An ultrasonic probe that measures pipe walls under water must slide 8 mm up against a light spring and stay upright, guided by a part that hangs from a carriage with a 22.1 mm bore, 36 mm high, and an M4 set screw at half that height. Taking heights from the carriage's underside, the probe's 19.8 mm steel body reaches from −130.5 to its shoulder at −39, a 13 mm collar ends at −14 and a 9.9 mm stem goes on through the carriage to a clip at +36, which rests on the part and holds the probe against the spring; the spring, 16 mm outside, needs 33 mm above the shoulder, and a 40 mm shoe on the probe comes up to −110. The part must drop through a 30 mm hole in a deck, take an upward bump of 100 N, and run in sea water without grease; 30 a year.

The spring sets the inner floor at −39 + 33 = −6, which is also 8 mm above the collar. The collar so meets the floor just at the end of the travel.

Below the floor a 20 mm bore guides the body, above it a 10 mm bore guides the stem. Together they span 144 mm, from −108, 2 mm clear of the raised shoe, to the carriage's top.

Outside it is 26 mm, which passes the deck with 2 mm all round, and 22 mm within the carriage. The step takes a bump: 100 N on 147 mm² is 0.7 MPa, and 1.8 MPa under the collar. Acetal bears that easily and runs wet on the probe's steel.

It is turned, then drilled twice: a shallow dimple for a set screw in the carriage, and a 4 mm hole near the floor that lets water out as the probe moves.

CAD program (OpenSCAD, mm):

```openscad
// Probe sleeve, upright on the z axis. z runs up from the vehicle's skids; the carriage's underside, the brief's zero, is at z = 198.

$fn = 96;

DECK_Z = 138;
CARRIAGE_T = 36;
TRAVEL = 60;
DIMPLE = [4.2, 1.3];  // for the set screws in the carriages: across, deep
CARRIAGE_Z = DECK_Z + TRAVEL;
CARRIAGE_TOP = CARRIAGE_Z + CARRIAGE_T;
PROBE_D = 20;
PROBE_STEM = 10;
// guides the probe over 144 with 24 of overhang
SLEEVE_D = 26;
SLEEVE_SPIGOT = 22;
SLEEVE_FOOT = 90;
SLEEVE_FLOOR = 192;

// A drill with its conical tip, into -z from the origin.
module drill(d, depth) {
    r = d / 2;
    rotate_extrude()
        polygon([[0, 3], [r, 3], [r, -depth], [0, -depth - 0.6 * r]]);
}

module sleeve() {
    rotate_extrude()
        polygon([
            [SLEEVE_D / 2 - 0.5, SLEEVE_FOOT],
            [SLEEVE_D / 2, SLEEVE_FOOT + 0.5],
            [SLEEVE_D / 2, CARRIAGE_Z],
            [SLEEVE_SPIGOT / 2, CARRIAGE_Z],
            [SLEEVE_SPIGOT / 2, CARRIAGE_TOP - 0.5],
            [SLEEVE_SPIGOT / 2 - 0.5, CARRIAGE_TOP],
            [PROBE_STEM / 2, CARRIAGE_TOP],
            [PROBE_STEM / 2, SLEEVE_FLOOR],
            [PROBE_D / 2, SLEEVE_FLOOR],
            [PROBE_D / 2, SLEEVE_FOOT]
        ]);
}

module sleeve_holes() {
    translate([0, SLEEVE_SPIGOT / 2, CARRIAGE_Z + CARRIAGE_T / 2])
        rotate([-90, 0, 0])
            drill(DIMPLE[0], DIMPLE[1]);

    // lets the water out
    translate([0, SLEEVE_D / 2, SLEEVE_FLOOR - 6])
        rotate([-90, 0, 0])
            drill(4, 5);
}

difference() {
    sleeve();
    sleeve_holes();
}
```
